This is the outer body of a wall-climbing cleaning robot: it keeps rain off the equipment on the deck and is what the public sees.

Datum: the middle of the deck's top; X across, Y along, Z up from the deck.

- Two fan rings, 105 mm in diameter, stand at X ±257.5, Y 0, with their tops at Z 96. Keep a narrow, even gap round them.
- Actuators at X ±257.5, Y ±87 reach Z 53.
- A separate centre cover, about 320 mm wide, runs from Y −294 to the upper end; beyond Y 322 it takes the body's whole width. Leave a 1.2 mm seam. A filler of 60 mm sits at X 0, Y −320.
- Blocks on the deck, 22 mm high, are glued to the inside of the rim.
- Lamp leads pass the sides at Y 0, Z 14.
- Hoses rise beyond X ±185 at both ends, and lifting arms pass at Y ±404.
- Full sun. No steel mould for a part over 350 mm. 200 a year.

At about 658 × 700 mm the shell is far over the mould limit, so it is formed from 4 mm ABS sheet over a one-sided tool. About 2.5 mm remain. A router then trims the rim and cuts the openings, and paint protects the ABS from the sun.

Forming asks for shapes that release and stretch evenly. The walls lean by 4°, which also gives the glued blocks a defined face. They turn into the domed top over a broad edge, 36 mm in and 44 mm down.

The plan is wide over the fans and narrow at the ends, where it stays inside the hoses.

Round each fan the skin sinks to Z 80, well above the actuators, with sides that lean by 44°. A collar rises 9 mm from that floor, so water that runs down the shell is led round the opening. The opening is 106.5 mm, a gap of 0.75 mm to the ring. The centre opening follows the cover's edge and takes in the filler.

CAD program (build123d, mm):

```python
"""Shell. Z 0 lies 132 below the deck's top, so the brief's heights are 132 more here."""

import math
from collections import namedtuple
from functools import cache
from itertools import accumulate
from build123d import *

DECK_TOP = 132
FAN_X = 257.5
FAN_RING = 105
SKIN = 2.5  # wall after forming
SEAM = 1.2
RIM_GAP = 0.2  # the skin stands on its blocks, clear of the deck
TOOL_FOOT = 8  # a forming tool goes on below the rim
SHELL_X = 329
PLAN = [(0, 398, 0), (158.5, 390, 58), (169, 163, 68), (SHELL_X, 155, 42), (SHELL_X, -155, 42), (168, -158, 64), (155, -381, 50), (0, -382, 0)]  # x, y, radius
CROWN, CROWN_Y, CROWN_RADIUS = 255, 30, 1530
SHOULDER_X, SHOULDER_DROP = 290, 42
EDGE_IN, EDGE_DOWN, WALL_DRAFT = 36, 44, 4
RECESS_X, RECESS_Y, RECESS_Z = 192, 88, 212
COLLAR_D, COLLAR_Z = 114, 221
COVER_EDGE = [(200, 420, 0), (200, 330, 0), (154, 322, 14), (163, 110, 900), (158, -130, 900), (149, -294, 72)]
CAP_Y = -320
POT_D = 60
LAMP_Z = 146
CUT = Mode.SUBTRACT
SIDES = (1, -1)
PITCH = {2.5: 0.45, 3: 0.5, 4: 0.7, 5: 0.8, 6: 1, 8: 1.25, 9.73: 0.907, 20: 1.5, 25: 1.5}
Bore = namedtuple("Bore", "at along d depth tap sink ream", defaults=(0, 0, False))  # tap: the thread's pitch


def sin(degrees):
    return math.sin(math.radians(degrees))


def cos(degrees):
    return math.cos(math.radians(degrees))


def tan(degrees):
    return math.tan(math.radians(degrees))


def core(size, pitch=None):
    """The tap drill."""
    return round(size - (pitch or PITCH[size]), 1)


def cylinder(d, at, along, length):
    return Solid.make_cylinder(d / 2, length, Plane(at, z_dir=along))


def drill(bores):
    """Cuts the holes; a tapped one is at its major diameter, with the core hole three pitches deeper."""
    cores = [cylinder(core(b.d, b.tap), b.at, b.along, b.depth + 3 * b.tap) for b in bores if b.tap]
    sinks = [Solid.make_cone(b.sink / 2, b.d / 2, (b.sink - b.d) / 2, Plane(b.at, z_dir=b.along)) for b in bores if b.sink]
    for tools in ([cylinder(b.d, b.at, b.along, b.depth) for b in bores], cores, sinks):
        if tools:
            add(tools, mode=CUT)


def corner(a, b, c, radius):
    """Centre, radius and the two tangent points of the arc that rounds b."""
    u, v = (a - b).normalized(), (c - b).normalized()
    half = u.get_angle(v) / 2
    return b + (u + v).normalized() * radius / sin(half), radius, b + u * radius / tan(half), b + v * radius / tan(half)


def outline(points):
    """A face inside the corners (x, y) or (x, y, radius)."""
    spots, edges, ends = [Vector(p[0], p[1]) for p in points], [], []
    for k, p in enumerate(points):
        if len(p) > 2 and p[2]:
            centre, radius, start, end = corner(spots[k - 1], spots[k], spots[(k + 1) % len(spots)], p[2])
            edges.append(Edge.make_three_point_arc(start, centre + (spots[k] - centre).normalized() * radius, end))
            ends.append((start, end))
        else:
            ends.append((spots[k], spots[k]))
    edges += [Edge.make_line(a[1], b[0]) for a, b in zip(ends, ends[1:] + ends[:1]) if (a[1] - b[0]).length > 1e-6]
    face = Face(Wire(edges))
    return face if face.normal_at().Z > 0 else -face


def both(half):
    """The corners of a right half, and their mirror images."""
    return list(half) + [(-p[0], *p[1:]) for p in reversed(half) if p[0]]


def oblong(x0, x1, y0, y1, radius=0):
    return outline([(x0, y0, radius), (x1, y0, radius), (x1, y1, radius), (x0, y1, radius)])


def disc(d, x=0, y=0):
    return Face(Wire.make_circle(d / 2, Plane((x, y, 0))))


def grown(face, by):
    new = Face(face.outer_wire().offset_2d(by)) if by else face
    return new if new.normal_at().Z > 0 else -new


def prism(face, z0, z1, mode=Mode.ADD, plane=Plane.XY):
    extrude(plane.offset(z0) * face, z1 - z0, dir=plane.z_dir, mode=mode)


def turned(profile, mode=Mode.ADD, at=Location()):
    """Revolves the corners (diameter, z) about Z."""
    revolve(at * (Plane.XZ * outline([(p[0] / 2, *p[1:]) for p in profile])), Axis.Z.located(at), mode=mode)


def crown(x, y):
    """Height of the domed top."""
    across = (x / SHOULDER_X) ** 2
    return CROWN - (y - CROWN_Y) ** 2 / (2 * CROWN_RADIUS) - SHOULDER_DROP * across / (0.55 + 0.45 * across)


def plan_points():
    """Points round the rim."""
    corners = both(PLAN)
    spots, arcs = [Vector(x, y) for x, y, _ in corners], []
    for k, (_, _, radius) in enumerate(corners):
        if radius:
            arcs.append(corner(spots[k - 1], spots[k], spots[(k + 1) % len(spots)], radius))
        else:
            arcs.append(spots[k])
    points = []
    for arc, following in zip(arcs, arcs[1:] + arcs[:1]):
        if isinstance(arc, Vector):
            end = arc
        else:
            centre, radius, start, end = arc
            turn = (start - centre).get_signed_angle(end - centre, Vector(0, 0, 1))
            points += [centre + (start - centre).rotate(Axis.Z, turn * k / 4) for k in range(4)]
        goal = following if isinstance(following, Vector) else following[2]
        steps = max(round((goal - end).length / 28), 1)
        points += [end + (goal - end) * (k / steps) for k in range(steps)]
    return points


@cache
def skin_net():
    """Rings of points on the outside, from below the rim up the wall, over the rounded edge and in to the crown."""
    rim = plan_points()
    inward = [(b - a).normalized().cross(Vector(0, 0, 1)) for a, b in zip(rim[-1:] + rim[:-1], rim[1:] + rim[:1])]
    rings = [[] for _ in range(17)]
    for p, n in zip(rim, inward):
        edge = p + n * EDGE_IN
        wall = crown(edge.X, edge.Y) - EDGE_DOWN - DECK_TOP
        column = [p + n * h * tan(WALL_DRAFT) + Vector(0, 0, DECK_TOP + h) for h in (-10, (wall - 20) / 3, (2 * wall - 10) / 3, wall)]
        for angle in (18, 36, 54, 72, 90):
            lean = (wall + EDGE_DOWN * sin(angle)) * tan(WALL_DRAFT)
            q = p + n * (lean + (EDGE_IN - lean) * (1 - cos(angle)))
            column.append(Vector(q.X, q.Y, crown(q.X, q.Y) * sin(angle) + (DECK_TOP + wall) * (1 - sin(angle)) + (crown(edge.X, edge.Y) - crown(q.X, q.Y)) * sin(angle) * cos(angle)))
        for share in (0.92, 0.82, 0.7, 0.56, 0.42, 0.28, 0.15, 0.03):
            x, y = edge.X * share, CROWN_Y + (edge.Y - CROWN_Y) * share
            column.append(Vector(x, y, crown(x, y) if share > 0.1 else CROWN - 0.03))
        for row, q in zip(rings, column):
            row.append(q)
    return rings


@cache
def dome(wall=0):
    """The smooth body; with wall, the room that far inside it."""
    net, wires = skin_net(), []
    count, last = len(net[0]), len(net) - 1
    steps = [(b - a).length ** 0.7 for a, b in zip(net[6], net[6][1:] + net[6][:1])]
    seams = [round(k * count / 10) for k in range(11)]
    for i, row in enumerate(net):
        points = []
        for k, p in enumerate(row):
            out = (net[min(i + 1, last)][k] - net[max(i - 1, 0)][k]).cross(row[(k + 1) % count] - row[k - 1]).normalized()
            out = Vector(0, 0, 1) if i == last else Vector(out.X, out.Y, 0) if i == 0 else out
            points.append(p - out * wall)
        rate = [(points[(k + 1) % count] - points[k - 1]) / (steps[k] + steps[k - 1]) for k in range(count)]
        patches = [(a, b, [0, *accumulate(steps[a:b])]) for a, b in zip(seams, seams[1:])]
        wires.append(Wire([Edge.make_spline((points + points)[a:b + 1], [rate[a], rate[b % count]], parameters=run, scale=False) for a, b, run in patches]))
    return Solid.make_loft(wires).cut(Solid.make_box(900, 900, 40, Plane((-450, -450, DECK_TOP + RIM_GAP - 40 - TOOL_FOOT * bool(wall)))))


def dish(plan, z, slope, wall, below=0):
    """A hollow whose sides rise from plan at height z, leaning out by slope, and go on so far below it."""
    return Solid.make_loft([(Plane.XY.offset(z + h) * grown(plan, h * tan(slope) + wall / cos(slope))).outer_wire() for h in (-below, 34)], ruled=True)


@cache
def shell_form(wall=0):
    """The shell as formed, with a recess and a collar for each fan."""
    with BuildPart() as form:
        add(dome(wall))
        wall *= 1.08  # the sheet stays thicker in the recesses
        recess = dish(oblong(RECESS_X, 380, -RECESS_Y, RECESS_Y, 22), RECESS_Z - wall, 44, wall * (1 - sin(44)))
        add([recess, recess.rotate(Axis.Z, 180)], mode=CUT)
        for s in SIDES:
            foot = COLLAR_D - 2 * wall / cos(15)
            turned([(0, 180), (foot + 2 * (COLLAR_Z - 195) * tan(15), 180), (foot + 2 * (COLLAR_Z - 195) * tan(15), 195), (foot + 2 * wall * tan(15), COLLAR_Z - wall, 4 - wall), (0, COLLAR_Z - wall)], at=Pos(s * FAN_X, 0))
    return form.part


def cover_plan(gap=0):
    return grown(outline(both(COVER_EDGE)), gap)


def shell_openings():
    return [cover_plan(SEAM / 2).fuse(disc(POT_D + 2, 0, CAP_Y)).clean().face(), *[disc(FAN_RING + 1.5, s * FAN_X, 0) for s in SIDES]]


def shell_bores():
    return [Bore((s * (SHELL_X + 3), 0, LAMP_Z), (-s, 0, 0), 6, 12) for s in SIDES]  # side lamps' leads


with BuildPart() as shell:
    add(shell_form())
    add(shell_form(SKIN), mode=CUT)
    for opening in shell_openings():
        prism(opening, 120, 300, CUT)
    drill(shell_bores())

result = shell.part
```
